A fork truck's mast runs on rollers inside steel channels. Each roller needs a fixed axle that stands out from a steel plate. Distances are from the plate's face.

- The plate is S355, 16 or 20 mm thick, with a 25 mm hole on the axle's line.
- The roller bearing has a 30 mm bore and an inner ring 21 mm wide. Its outer roller is 70.5 mm across and 27 wide, flush with the ring on the plate's side.
- The roller runs in a channel whose mouth is at 6 mm and whose web is at 36 mm. It must touch neither plate nor web.
- An acetal pad, 22 mm across and 12 long, bears on the web. An M16 × 30 set screw adjusts it from behind the plate.
- Radial load is 12 kN at the middle of the roller.
- The mast works in dusty halls.
- 2,400 a year.

The load sits about 20 mm out from the plate, so the root decides. The stub is turned from S355, which welds to the plate. A spigot 16 mm long centres it in the hole, and a 38 mm collar gives the weld a seat. Even if the spigot alone took the whole 246 N m, it would see about 196 MPa.

The collar is 7 mm thick. It puts the roller between 7 and 34 mm, 1 mm inside the channel's mouth and 2 mm short of the web. A circlip groove directly behind the ring holds the bearing, so a worn roller comes off without cutting the weld.

The middle is bored and threaded for the M16 screw. The last 11 mm open to 22 mm and hold the pad, which can be pushed out as it wears. The stub ends at 33 mm, so only the pad reaches the web.

The model, in OpenSCAD:

```openscad
// Roller stub.

$fn = 96;

RAIL_T = 16;
RACE_W = 21;
STUB_D = 30;
STUB_SPIGOT = 25;
STUB_SHOULDER = 7;
STUB_L = 33;
PAD_D = 22;

// Revolves corners (diameter, z) about the z axis.
module turned(profile) {
    rotate_extrude()
        polygon([for (p = profile) [p[0] / 2, p[1]]]);
}

CLIP_Z = STUB_SHOULDER + RACE_W;
PAD_FLOOR = 22;
STUB_PROFILE = [
    [16, -RAIL_T],
    [STUB_SPIGOT - 2.1, -RAIL_T],
    [STUB_SPIGOT - 0.1, 1 - RAIL_T],
    [STUB_SPIGOT - 0.1, 0],
    [38, 0],
    [38, STUB_SHOULDER],
    [STUB_D, STUB_SHOULDER],
    [STUB_D, CLIP_Z], [28.6, CLIP_Z], [28.6, CLIP_Z + 1.6], [STUB_D, CLIP_Z + 1.6],  // groove to DIN 471
    [STUB_D, STUB_L - 1],
    [STUB_D - 2, STUB_L]
];
STUB_BORE = [
    [PAD_D + 1, STUB_L],
    [PAD_D, STUB_L - 0.5],
    [PAD_D, PAD_FLOOR],
    [16, PAD_FLOOR]
];

turned(concat(STUB_PROFILE, STUB_BORE));
```
